Design the rear housing that joins two stacked tanks on a wheeled cleaning machine and carries its switches. Measure x from the centre line, y rearward from the machine's front, z from the floor.

- Fits a channel 274 wide against a wall at y 626; M6 threads at x ±80, z 500 and 680. The upper tank, 15 kg empty, hangs from it when the stack swings forward.
- Stay above a seam rising 5° from z 300 at y 0, and ahead of y 785.
- Two latch plates need M6 threads at x ±73 and ±97, y 718, z 387, on a rear face leaning 14° forward.
- Switch plate 218 × 96, centred at y 700, z 880, tilted 13° rearward, with a notch 76 wide and 41 deep in the middle of its rear edge to let the wand pass; parts reach 41 behind it.
- Clear 70 mm wheels at x ±125, y 754, z 780, with screw heads to x ±108.
- Hold an upright 38 mm wand at x 0, y 739.
- Wires enter at x −30, z 420.
- Splashed daily; 2,000 yearly.

The housing is a tall hollow box with pockets on several sides, so I mould it rotationally in HDPE with a 5 mm wall. At 270 mm wide it has 2 mm of play on each side of the channel.

The tank screws must clamp the front wall, not squeeze the hollow. Four 20 mm tunnels from the rear lead screw, washer and driver to that wall.

The switch plate lies in a recess 226 × 104 mm and 9 mm deep, 4 mm clear all round. Three windows behind it let the switches into the dry hollow.

Side pockets start at x ±98 and are 84 mm high, leaving 7 mm around the wheels and 10 mm beyond their screw heads. A 64 mm groove down the back takes the wand. The latch threads sit in blind moulded sockets.

The part in CadQuery (millimetres):

```python
"""Control housing."""

import math
import cadquery as cq

WALL = 5
RAKE, LOW_SEAM_Z = 5, 300  # the seam rises to the rear
BACK_Y = 777
BACK_Z = 810
BACK_R = 2000
HOUSING_X, HOUSING_Y, PANEL_SLOPE = 135, 626, 13
LOADER_Z = 780
PANEL_SCREWS = [(u, 39.5) for u in (-99, -50, 50, 99)] + [(u, -39.5) for u in (-99, 0, 99)]
PANEL_WINDOWS = [(-72, -12, 58, 36), (0, -15, 60, 22), (72, -12, 58, 36)]  # u, v, width, length
WAND_CLIP = (-10, 10)
SIDES = (-1, 1)


def tan(degrees):
    return math.tan(math.radians(degrees))


def tipped(x, y, z, angle=0):
    """A plane through a point, turned about X from level: at 90 it faces the front, at -90 the rear."""
    a = math.radians(angle)
    return cq.Plane((x, y, z), (1, 0, 0), (0, -math.sin(a), math.cos(a)))


def at(plane, u=0, v=0, h=0, under=False):
    """The same plane with its origin moved; under turns it over."""
    return cq.Plane(plane.toWorldCoords((u, v, h)), plane.xDir, plane.zDir * (-1.0 if under else 1.0))


LOW_SEAM = tipped(0, 0, LOW_SEAM_Z, RAKE)
SPINE = tipped(0, HOUSING_Y, 0, -90)  # the wall of both tanks that carries the control housing
TAIL = tipped(0, 724, 363, -76)  # the face of base and housing that takes the lock plates
PANEL = tipped(0, 700, 880, -PANEL_SLOPE)
WAND = cq.Plane((0, 712, 640), (0, 0, 1), (0, 1, 0))
WIRE_HOLE = at(SPINE, -30, -420, under=True)
LOCK_HOLES = (24, 50)
LOCK_SEATS = [(s * 85 + i * LOCK_HOLES[0] / 2, -LOCK_HOLES[1] / 2) for s in SIDES for i in SIDES]
TANK_SEATS = [(s * 80, -z) for z in (500, 680) for s in SIDES]
DRILLED = [  # plane, points, diameter
    (PANEL, PANEL_SCREWS, 7),
    (WAND, [(u, 0) for u in WAND_CLIP], 7),
    (at(SPINE, h=WALL), TANK_SEATS, 9),
    (WIRE_HOLE, [(0, 0)], 25),
]


def lowest(plane):
    """Selects what lies furthest back along the normal of a plane."""
    return cq.selectors.DirectionMinMaxSelector(plane.zDir, False)


def rounded(width, height, radius):
    return cq.Sketch().rect(width, height).vertices().fillet(radius)


def recess(plane, width, height, depth, corner, edge, w, draft):
    """A drafted recess with its floor on the plane, grown by w."""
    sections = []
    for level in (-w, depth):
        more = level * tan(draft) + w * math.hypot(1, tan(draft))
        sections.append(rounded(width + 2 * more, height + 2 * more, corner + more))
    floor, mouth = sections
    return (
        cq.Workplane(at(plane, h=-w))
        .placeSketch(floor, mouth.moved(cq.Location((0, 0, depth + w))))
        .loft(ruled=True)
        .faces(lowest(plane))
        .edges()
        .fillet(edge + w)
    )


def sockets(plane, points, d, depth, w, edge=3):
    """Blind holes left by core pins, grown by w."""
    return (
        cq.Workplane(at(plane, h=-depth - w))
        .pushPoints(points)
        .circle(d / 2 + w)
        .extrude(depth + w + 1)
        .faces(lowest(plane))
        .edges()
        .fillet(edge + w)
    )


def beyond(plane, w):
    """All that lies in front of a plane, grown by w."""
    return cq.Workplane(at(plane, h=-w)).rect(2400, 2400).extrude(1000)


def rim(radius, w):
    """What a rim's radius is at the depth w. Inside, the melt rounds every corner."""
    return max(radius - 0.8 * w, 0.4 * w)


def cut(body, tool, radius=0):
    """Cuts the tool out of the body and rounds the rim that it leaves."""
    opened = body.cut(tool)
    if not radius:
        return opened
    skins = [cq.Compound.makeCompound(shape.faces().vals()) for shape in (tool, body)]

    def on_rim(edge):
        middle = cq.Vertex.makeVertex(*edge.positionAt(0.5).toTuple())
        return all(middle.distance(skin) < 0.01 for skin in skins)

    return opened.edges().filter(on_rim).fillet(radius)


def housing_form(w=0):
    foot, knee = at(TAIL, 0, 30).origin, at(TAIL, 0, -52).origin

    # block with rounded front corners and a bowed back
    housing = (
        cq.Workplane("XY")
        .box(2 * (HOUSING_X - w), 900 - HOUSING_Y, 700, centered=(True, False, False))
        .translate((0, HOUSING_Y + w, 300))
        .edges("|Z and <Y")
        .fillet(30 - w)
    )
    back = (
        cq.Workplane(cq.Plane((-200, BACK_Y - BACK_R, BACK_Z), (0, -1, 0), (1, 0, 0)))
        .circle(BACK_R - w)
        .extrude(400)
    )
    housing = housing.intersect(back)

    # undercut above the lock plates
    undercut = (
        cq.Workplane("YZ", origin=(-200, 0, 0))
        .polyline([
            (knee.y, knee.z),
            (foot.y + 25, foot.z - 100),
            (knee.y + 200, foot.z - 100),
            (knee.y + 200, knee.z + 200),
        ])
        .close()
    )
    if w:
        undercut = undercut.offset2D(w, "intersection")
    housing = housing.cut(undercut.extrude(400))
    housing = housing.cut(beyond(at(LOW_SEAM, h=1, under=True), w))
    housing = housing.edges(cq.selectors.BoxSelector((-1, 700, 400), (1, 800, 430))).fillet(20 + w)
    housing = housing.edges(cq.selectors.BoxSelector((-1, 700, 430), (1, 800, 500))).fillet(20 - w)

    # rear corners, then the rims at the seam and around the top
    housing = (
        housing.edges()
        .filter(lambda e: abs(e.Center().x) > HOUSING_X - 8 and e.Center().y > 700 and e.Center().z < 950)
        .fillet(14 - w)
    )
    housing = cut(housing, beyond(at(PANEL, h=9), w), rim(9, w))
    housing = housing.faces(lowest(LOW_SEAM)).edges().fillet(rim(8, w))

    housing = cut(housing, recess(PANEL, 226, 104, 20, 14, 4, w, 30), rim(7, w))

    loader = (
        cq.Workplane("XY")
        .box(102 + 2 * w, 1800, 84 + 2 * w)
        .translate((149, 0, LOADER_Z))
        .edges("|Y and <X")
        .fillet(15 + w)
    )
    for pocket in (loader, loader.mirror("YZ")):
        housing = cut(housing, pocket, rim(6, w))

    wand_slot = (
        cq.Workplane("XY")
        .box(64 + 2 * w, 188 + 2 * w, 2000)
        .translate((0, 806, 0))
        .edges("|Z and <Y")
        .fillet(18 + w)
    )
    housing = cut(housing, wand_slot, rim(6, w))

    screw_wells = (
        cq.Workplane(at(SPINE, h=WALL - 2 * w)).pushPoints(TANK_SEATS).circle(10 + w).extrude(180)
    )
    housing = cut(housing, screw_wells, rim(0, w))

    # The melt gathers a little thicker on the cores of the blind holes.
    return cut(housing, sockets(TAIL, LOCK_SEATS, 7, 12, 1.07 * w), 0.25 * w)


piece = housing_form(0).cut(housing_form(WALL))

for plane, points, d in DRILLED:
    piece = piece.cut(cq.Workplane(at(plane, h=-8)).pushPoints(points).circle(d / 2).extrude(9))

for u, v, width, length in PANEL_WINDOWS:
    window = cq.Workplane(at(PANEL, u, v, -7)).placeSketch(rounded(width, length, 6)).extrude(8)
    piece = piece.cut(window)

result = piece
```
